Twelve paint pans need a carrier inside a shallow steel tray, one per tin, 50,000 tins a year. The user lifts it out by hand to wash it.

Heights are from the tray's underside, positions from its centre. The tray is 217.6 x 84.0 mm inside, corners R8.8, floor at z 0.3 with a 0.9 mm radius at the walls. Four dents at x ±56.4 on the long walls reach 0.8 mm in, with an R2 crown centred at z 5.4. They must hold the carrier down.

Pans stand at z 5.5, at y ±24.8 and x from -91.6 in steps of 33.3. Each has a 24.0 mm round foot, 4.8 deep, whose two springs snap under the edge of 0.3 mm sheet and span 24.56 mm when free. Rims are 32.4 mm across.

Leave room for a brush, 180 x 10 mm, between the rows, and an applicator, 60 x 10 mm, at the right end. The lid's ceiling is at z 14.6. A thumb pushes one pan with 30 N.

The pans' springs ask for an edge 0.3 mm thick, so the carrier is one pressing of 0.3 mm tinplate, lacquered against wet use. Its flat deck lies at z 5.5, with twelve plain 24.2 mm holes. They leave 9.1 mm of metal between neighbours, and are pierced last, in flat metal, so that drawing can't distort them.

Above the deck there is only 9.1 mm, too little for a 10 mm brush. A T-shaped trough therefore drops 4 mm: 21.4 mm wide between the rows, and 72 x 13.6 mm across the right end, before its edges are rounded. Its walls slope at 12 degrees with 1.2 mm radii, which eases the draw. It hangs 0.9 mm clear of the tray's floor.

A skirt all round, with 0.5 mm of play a side, stands on the tray's floor radius and carries the thumb's push. The deck's edge is rounded to 1.5 mm, so it slides past the dents both ways; they overlap it by 0.3 mm.

The skirt's foot and the twelve holes end in cut 0.3 mm sheet, and left raw it can cut the hand that lifts the carrier out and washes it. These edges are therefore deburred on both faces after piercing, and the lacquer goes on only then, so that it covers the cut steel too. A coat of 0.01 mm narrows the holes to 24.18 mm, which still clears the pans' 24.0 mm feet.

CAD program (CadQuery, mm):

```python
"""Insert."""

from math import radians, sqrt, tan
import cadquery as cq

T = 0.3
LENGTH, WIDTH, CORNER_R = 220, 86.4, 10  # the tray, over its curled rim
FLOOR_R = 0.9
CURL_R = 0.6
IN_L, IN_W, IN_R = LENGTH - 4 * CURL_R, WIDTH - 4 * CURL_R, CORNER_R - 2 * CURL_R
INSERT_PLAY, DECK_Z = 0.5, 5.5  # a side; over the table
DECK_R = 1.5
TROUGH_DEPTH, TROUGH_DRAFT, TROUGH_R = 4, 12, 1.2  # it hangs clear of the tray's floor
TROUGH_LEFT, TROUGH_W, TROUGH_CORNER_R = -101.8, 21.4, 2.5
CROSS_X, CROSS_L, CROSS_W = 98.6, 72, 13.6
SKIRT_Z = T + FLOOR_R - sqrt(FLOOR_R ** 2 - (FLOOR_R - INSERT_PLAY) ** 2)  # the foot of the floor's radius centres the skirt
HOLE_D = 24.2  # pan seat
PAN_X, PAN_PITCH, ROW_PITCH, PER_ROW = -91.6, 33.3, 49.6, 6
SEATS = [(PAN_X + i * PAN_PITCH, side * ROW_PITCH / 2) for side in (1, -1) for i in range(PER_ROW)]


def make_deck_form(inset):
    """The solid under the insert's top face (inset 0) or under its underside (inset T)."""
    top, gap, grow = DECK_Z - inset, INSERT_PLAY + inset, inset * tan(radians(45 - TROUGH_DRAFT / 2))
    form = (
        cq.Workplane("XY", origin=(0, 0, SKIRT_Z))
        .rect(IN_L - 2 * gap, IN_W - 2 * gap)
        .extrude(top - SKIRT_Z)
        .edges("|Z").fillet(IN_R - gap)
        .faces(">Z").edges().fillet(DECK_R - inset)
    )

    left, half_w = TROUGH_LEFT - grow, TROUGH_W / 2 + grow
    cross_w, cross_y = CROSS_W + 2 * grow, (CROSS_L - CROSS_W) / 2
    near, far = CROSS_X - cross_w / 2, CROSS_X + cross_w / 2
    outer_r, inner_r = TROUGH_CORNER_R + grow, TROUGH_CORNER_R - grow
    trough = (
        cq.Workplane("XY", origin=(0, 0, top))
        .moveTo(left, outer_r - half_w)
        .lineTo(left, half_w - outer_r)
        .tangentArcPoint((outer_r, outer_r))
        .lineTo(near - inner_r, half_w)
        .tangentArcPoint((inner_r, inner_r))
        .lineTo(near, cross_y)
        .tangentArcPoint((cross_w, 0))
        .lineTo(far, -cross_y)
        .tangentArcPoint((-cross_w, 0))
        .lineTo(near, -half_w - inner_r)
        .tangentArcPoint((-inner_r, inner_r))
        .lineTo(left + outer_r, -half_w)
        .tangentArcPoint((-outer_r, outer_r))
        .close()
        .extrude(-TROUGH_DEPTH, taper=TROUGH_DRAFT)
    )
    form = form.cut(trough)
    form = form.faces("|Z").faces(">Z[-2]").edges().fillet(TROUGH_R + inset)
    mouth = form.faces(">Z").val().innerWires()[0].Edges()
    return form.newObject(mouth).fillet(TROUGH_R - inset)


insert = make_deck_form(0).cut(make_deck_form(T))
seats = cq.Workplane("XY", origin=(0, 0, DECK_Z)).pushPoints(SEATS).circle(HOLE_D / 2).extrude(-T)

# the holes' edges and the skirt's foot are deburred on both faces, and only then is the part lacquered
result = insert.cut(seats)
```
